Some panels have tall hems, and the gripper needs a vacuum cup that reaches past them. With the sheet held, the step of the stem must be at least 18 mm above it. The load is 1.8 kg straight up with a factor of 2 (35.3 N), or 0.9 kg sideways, at 0.6 bar below atmosphere acting on about 65% of the lip's area.

The stem is ours already. Down from its step: 7.7 mm shank, barb 10.3 mm across with its square back at 9.5 mm, nose narrowing to 7 mm at 12.7 mm. The cup has to stay on it when the sheet lets go. The sheet may rise no more than 3 mm on gripping.

Expect clean, dry sheet at up to 150 °C, some of it thin enough to be sucked into a hole. The other range on the shelf is translucent amber, so make this one look different. We'll need 50,000 a year.

Reach decides this cup's proportions. It stands 23.5 mm tall and flattens by 2.6 mm, so the step stays 20.9 mm above the sheet. The stem ends 12.7 mm down, which leaves a length of neck with no stem inside. I make the neck 16.5 mm across; that is 1.7 times as stiff in bending as one of 14.5 mm with the same 7 mm bore.

It is black silicone for the 150 °C sheet, compression moulded in one piece. A 9 mm groove in the bore has a square ledge that catches the barb, and 3.75 mm of wall remains outside it.

The 33.5 mm lip pulls 34.4 N, a factor of 1.95, slightly under the target. The 65% is less certain than that gap, so a pull test decides whether the lip goes to 34 mm. Six studs, 0.3 mm high, end the stroke and keep thin sheet out of the bore.

The model, in CadQuery:

```python
"""Black cup 33, standing on its rim at z = 0 with its bore along z; the stem's step meets the top of the neck, at z = 23.5."""

import cadquery as cq


class Socket:
    """The bore of a neck, to ISO 3302-1 class M2, and the host's barbed stem that it is pushed onto."""

    def __init__(self, bore, shank, groove, barb, grip, seat, taper):
        self.bore = bore
        self.shank = shank  # across the stem; the bore seals by its stretch on it
        self.groove = groove  # across the groove in the bore that takes the barb
        self.barb = barb  # across the barb, which has a square back and stretches the groove
        self.grip = grip  # top of the neck to the groove's ledge, and the stem's step to the back of its barb
        self.seat = seat  # length of the groove at its full width
        self.taper = taper  # over this length the groove closes to the bore again, as the barb's nose does


SOCKET_7 = Socket(bore=7, shank=7.7, groove=9, barb=10.3, grip=9.5, seat=1.2, taper=2)


class Size:
    def __init__(self, lip, neck, socket, height, skirt, shoulder, root, rim, back, stud):
        self.lip = lip  # across the sealing rim
        self.neck = neck  # across the neck
        self.socket = socket
        self.height = height  # rim to the top of the neck
        self.skirt = skirt  # rim to the root of the neck
        self.shoulder = shoulder  # across the flat top of the skirt
        self.root = root  # radius from the neck into the shoulder
        self.rim = rim  # thickness of the lip at its edge
        self.back = back  # thickness at the neck's root and under the shoulder; from there the skirt only thins
        self.stud = stud  # across a support stud


BLACK_33 = Size(lip=33.5, neck=16.5, socket=SOCKET_7, height=23.5, skirt=5, shoulder=22.5, root=1,
                rim=0.6, back=2.1, stud=2.2)
TOP_RADIUS = 0.4  # outer edge of the neck's top
SHOULDER_RADIUS = 0.5  # shoulder into skirt
LEAD_IN = 0.3  # radius that guides the stem into the bore
GROOVE_RADIUS = 0.3  # roots of the groove; the edge of its ledge stays square to hold the barb
MOUTH = 0.3  # radius from the chamber's flat ceiling into the bore
CEILING_BLEND = 1  # ceiling into the cone under the skirt
LAND = 0.3  # flat sealing band under the rim
STUDS = 6  # they grip the sheet, keep it out of the bore and let air pass between them
STUD_HEIGHT = 0.3  # below the ceiling
STUD_GAP = 0.2  # from the radius of the mouth to a stud
STUD_RADIUS = 0.1  # edge of a stud's end
STUD_ROOT = 0.15  # radius from a stud into the ceiling


def stroke(s):
    """How far the skirt flattens before the studs meet the work."""
    return s.skirt - s.back - STUD_HEIGHT


def stud_circle(s):
    """Radius to the middle of the studs, which stand under the wall of the neck."""
    return s.socket.bore / 2 + MOUTH + STUD_GAP + s.stud / 2


def corner(r, z):
    """The corner of a half section at radius r and height z."""
    return cq.selectors.NearestToPointSelector((r, z, 0))


def half_section(s):
    """Neck with its grooved bore, thick back and tapering skirt, with the radius along x and the height along y."""
    lip, neck, bore, groove = s.lip / 2, s.neck / 2, s.socket.bore / 2, s.socket.groove / 2
    ledge = s.height - s.socket.grip
    seat = ledge - s.socket.seat
    ceiling, hollow = s.shoulder / 2, s.skirt - s.back
    points = [(bore, hollow), (ceiling, hollow), (lip - LAND, 0), (lip, 0), (lip, s.rim), (s.shoulder / 2, s.skirt),
              (neck, s.skirt), (neck, s.height), (bore, s.height),
              (bore, ledge), (groove, ledge), (groove, seat), (bore, seat - s.socket.taper)]
    return (
        cq.Sketch()
        .polygon(points + points[:1])
        .vertices(corner(neck, s.height)).fillet(TOP_RADIUS).reset()
        .vertices(corner(neck, s.skirt)).fillet(s.root).reset()
        .vertices(corner(bore, s.height)).fillet(LEAD_IN).reset()
        .vertices(corner(groove, ledge)).fillet(GROOVE_RADIUS).reset()
        .vertices(corner(groove, seat)).fillet(GROOVE_RADIUS).reset()
        .vertices(corner(bore, hollow)).fillet(MOUTH).reset()
        .vertices(corner(ceiling, hollow)).fillet(CEILING_BLEND).reset()
        .vertices(corner(s.shoulder / 2, s.skirt)).fillet(SHOULDER_RADIUS).reset()
    )


def stud_edge(s, z):
    """Picks the round edges of the studs at height z."""
    return lambda e: (e.geomType() == "CIRCLE" and abs(e.radius() - s.stud / 2) < 1e-4
                      and abs(e.Center().z - z) < 1e-4)


s = BLACK_33

moulding = cq.Workplane("XZ").placeSketch(half_section(s)).revolve(360, (0, 0, 0), (0, 1, 0))

# Support studs round the bore, their ends in one plane
studs = (
    cq.Workplane("XY", origin=(0, 0, stroke(s)))
    .polarArray(stud_circle(s), 0, 360, STUDS)
    .circle(s.stud / 2)
    .extrude(STUD_HEIGHT)
)
moulding = moulding.union(studs)
moulding = moulding.edges().filter(stud_edge(s, stroke(s) + STUD_HEIGHT)).fillet(STUD_ROOT)
moulding = moulding.edges().filter(stud_edge(s, stroke(s))).fillet(STUD_RADIUS)

result = moulding
```
